On each side of a toy robot's head a large red disc fills the ear; it has no lamp, so it has to sparkle in room light alone. The head closes round it from front and rear, leaving a 38.8 mm round opening in a wall about 1.7 mm thick, and ribs inside the head stand 1.5 mm behind that wall, 11 mm above and below the ear's axis. It must stay in when a child pulls at it or presses it with a thumb, and 400,000 are wanted a year.

Because the two head shells close round the opening, the lens can be trapped with no glue or screw. A flange 41.8 mm across and 1.2 mm thick lies in the 1.5 mm between wall and ribs: the wall takes a pull, the ribs a push. The body is 38.6 mm across. Nothing keys it against turning, and a round pattern doesn't need it.

I mould it in clear ABS tinted red. The face steps up 1 mm from an outer ring to a 22 mm boss, whose middle stands 2 mm over the ring's rim, at a nearly even wall of about 1.6 mm so that it cools without sink marks.

With no lamp, relief has to do the work. Fine grooves circle the face, eight spokes cross the step of the boss, and forty low ribs on the inside of the ring catch light through the tint.

The part in CadQuery (millimetres):

```python
"""Ear lens, about the ear's axis. z points out of the head, from 0.2 mm below the wall's outer face at the opening."""

import cadquery as cq

FLANGE_W, FLANGE_T = 1.6, 1.2  # the flange inside the head, wide and thick
EAR_D, EAR_RING, EAR_BOSS_D, EAR_BOSS, EAR_BACK = 38.6, 3, 22, 5, -2.9
EAR_SPOKES, EAR_SPOKE = 8, (8.3, 12.4, 1.1, EAR_BOSS - 0.2)  # ribs over the edge of the boss; radius from and to, wide, top
EAR_FLUTES, EAR_FLUTE = 40, (14.5, 17.9, 0.9, EAR_RING - 1.9)  # the same, inside the outer ring


def round_about(shape, count):
    return cq.Workplane("XY").polarArray(0, 0, 360, count).eachpoint(lambda loc: shape.val().moved(loc))


def make_ear_lens():
    r, boss_r, back = EAR_D / 2, EAR_BOSS_D / 2, EAR_BACK
    lens = (
        cq.Workplane("XZ")
        .polyline([
            (0, EAR_BOSS), (4, EAR_BOSS - 0.1), (4.5, EAR_BOSS - 0.5), (5, EAR_BOSS - 0.15),
            (boss_r - 3.5, EAR_BOSS - 0.3), (boss_r - 3, EAR_BOSS - 0.7), (boss_r - 2.5, EAR_BOSS - 0.35),
            (boss_r - 0.6, EAR_BOSS - 0.5), (boss_r + 0.4, EAR_RING + 0.5),
            (r - 4.5, EAR_RING + 0.3), (r - 4, EAR_RING - 0.3), (r - 3.4, EAR_RING + 0.15),
            (r - 1.2, EAR_RING), (r - 0.15, EAR_RING - 1.2),
            (r, back + FLANGE_T), (r + FLANGE_W, back + FLANGE_T), (r + FLANGE_W, back), (r - 1.4, back),
            (r - 1.6, EAR_RING - 1.6), (boss_r - 0.4, EAR_RING - 1.1), (boss_r - 1.4, EAR_BOSS - 2), (0, EAR_BOSS - 1.7),
        ])
        .close()
        .revolve(360, (0, 0, 0), (0, 1, 0))
    )
    for count, (inner, outer, wide, level), root in ((EAR_SPOKES, EAR_SPOKE, EAR_RING + 0.3), (EAR_FLUTES, EAR_FLUTE, EAR_RING - 1)):
        rib = (
            cq.Workplane("XZ")
            .polyline([(inner, root), (outer, root), (outer - 0.4 * abs(level - root), level), (inner, level)])
            .close()
            .extrude(wide / 2, both=True)
        )
        lens = lens.union(round_about(rib, count))
    return lens


result = make_ear_lens()
```
